Four of these hold up a drone's flight controller deck and keep rotor vibration out of it.

- Each joins two parallel plates, both 2 mm thick, with facing surfaces 5.5 mm apart and a 6.5 mm hole in each on a common axis.
- The four carry 57 g between them.
- Rotors turn at 5,000 rpm and up. The deck may feel no more than half of that shake.
- It has to be fitted and replaced by hand, without loose parts, and stay in through 3 g landings.
- Outdoor use; 12,000 a year.

Passing on half at 83 Hz means the deck must ring below 83 / √3 = 48 Hz. For 57 g that allows 0.057 x (2π x 48)² = 5.2 N/mm in all, or 1.3 N/mm for each damper. A solid 7 mm silicone plug would give roughly 8 N/mm, so the damper has to be hollow.

I mould it in 30 Shore A silicone as a ball 10 mm across with a 9 mm hollow, which leaves a 0.5 mm wall at the middle. I estimate 0.95 N/mm, still to be tested, which puts the deck at 41 Hz.

Each end has a 7 mm neck for the 6.5 mm hole and a 9.5 mm head behind it. The neck is 1.8 mm long, so it pinches the 2 mm plate. A 6 mm bore through the necks lets the heads fold and pull through. It is open at the lower end only, where the mould's pin comes out, and the upper head is closed.

The part in CadQuery (millimetres):

```python
"""Damper. A hollow ball with a neck and a head at each end; its middle lies at z = 0, and the upper head is closed."""

import cadquery as cq

PLATE_T = 2  # each of the two plates that it joins
LEAD_IN = 0.4
DAMPER_GAP, DAMPER_D, DAMPER_HOLE = 5.5, 10, 6.5
DAMPER_NECK_D, DAMPER_NECK_L = DAMPER_HOLE + 0.5, PLATE_T - 0.2  # tight in the plates
DAMPER_HEAD_D, DAMPER_HEAD_H, DAMPER_SHOULDER_D = 9.5, 1.2, 7.5
DAMPER_BORE = 6
DAMPER_HOLLOW_D = 9
DAMPER_HOLLOW_H = 4.9

ball, neck = DAMPER_GAP / 2, DAMPER_GAP / 2 + DAMPER_NECK_L
end, bore, hollow = neck + DAMPER_HEAD_H, DAMPER_BORE / 2, DAMPER_HOLLOW_H / 2
damper = (
    cq.Workplane("XZ")
    .moveTo(DAMPER_SHOULDER_D / 2, -ball)
    .threePointArc((DAMPER_D / 2, 0), (DAMPER_SHOULDER_D / 2, ball))
    .lineTo(DAMPER_NECK_D / 2, ball)
    .lineTo(DAMPER_NECK_D / 2, neck)
    .lineTo(DAMPER_HEAD_D / 2, neck)
    .lineTo(DAMPER_HEAD_D / 2, end)
    .lineTo(0, end)
    .lineTo(0, neck)
    .lineTo(bore, neck)
    .lineTo(bore, hollow)
    .threePointArc((DAMPER_HOLLOW_D / 2, 0), (bore, -hollow))
    .lineTo(bore, -end)
    .lineTo(DAMPER_HEAD_D / 2, -end)
    .lineTo(DAMPER_HEAD_D / 2, -neck)
    .lineTo(DAMPER_NECK_D / 2, -neck)
    .lineTo(DAMPER_NECK_D / 2, -ball)
    .close()
    .revolve(360, (0, 0, 0), (0, 1, 0))
    .faces("<Z or >Z")
    .edges(cq.selectors.RadiusNthSelector(-1))
    .fillet(2 * LEAD_IN)
)

result = damper
```
